Job: the thicker of the two crossed pins in a drive shaft's universal joint. It joins a fork to the joint's centre block.

From the centre of the joint outward, the block has a 7.00 mm bore out to 6 mm on either side. The fork's ears, also bored 7.00 mm, run from 6.1 to 11 mm. A second pin, 3.97 mm thick, crosses yours at right angles exactly in the centre, and is what keeps it from sliding out.

The joint passes 4.5 Nm at its peak, in both directions, and the ears rock on your pin by up to 12.4° each way every turn. It is greased, with some dust about. Nothing may reach outside a 26 mm circle. The technician has to find the cross hole blind, with the pin already in the block. Make four a year.

The ears rock on this pin, so it needs a hard, true surface. It is turned from 42CrMo4, hardened through and ground to 6.97 mm, which gives 0.03 mm of play in the 7.00 mm holes.

Each ear loads it with 4.5 / (2 × 0.00855) = 263 N. Counted from the block's edge that bends it with about 20 MPa, so wear decides the finish, not strength.

It is 22 mm long, the full width over the ears, and stays inside the 26 mm circle. The 4 mm cross hole in the middle is ground too.

A slot 1 mm wide and deep is milled across one end, parallel to the cross hole. It shows which way the hole points, and a screwdriver turns the pin until the second one slips through.

The part in FreeCAD (millimetres):

```python
"""Joint pin."""

import FreeCAD as App
import Part
from FreeCAD import Vector

GROUND = 0.03  # comes off a hardened pin that turns in a ground hole
PIN_D = 4
FORK_D = 22
CROSS_PIN_D = 7
LOCK_PIN_D = PIN_D
CROSS_PIN_L = FORK_D


def turn(profile, axis):
    """Revolves a closed profile about an axis through the origin."""
    face = Part.Face(Part.makePolygon(profile + profile[:1]))
    return face.revolve(Vector(0, 0, 0), axis, 360)


def cross_pin_profile():
    r = (CROSS_PIN_D - GROUND) / 2
    end = CROSS_PIN_L / 2
    chamfer = 0.3
    return [
        Vector(0, 0, -end),
        Vector(0, r - chamfer, -end),
        Vector(0, r, -end + chamfer),
        Vector(0, r, end - chamfer),
        Vector(0, r - chamfer, end),
        Vector(0, 0, end),
    ]


def cross_pin_hole_profile():
    r = LOCK_PIN_D / 2
    mouth = CROSS_PIN_D / 2
    lead = 0.3
    return [
        Vector(0, mouth, 0),
        Vector(r + lead, mouth, 0),
        Vector(r, mouth - lead, 0),
        Vector(r, -mouth, 0),
        Vector(0, -mouth, 0),
    ]


PIN_SLOT = 1  # wide and deep: it lies along the cross hole, and a blade turns the pin by it

pin = turn(cross_pin_profile(), Vector(0, 0, 1))
pin = pin.cut(turn(cross_pin_hole_profile(), Vector(0, 1, 0)))
slot = Part.makeBox(
    PIN_SLOT, 2 * CROSS_PIN_D, PIN_SLOT,
    Vector(-PIN_SLOT / 2, -CROSS_PIN_D, CROSS_PIN_L / 2 - PIN_SLOT),
)
pin = pin.cut(slot)

result = pin
Part.show(result)
```
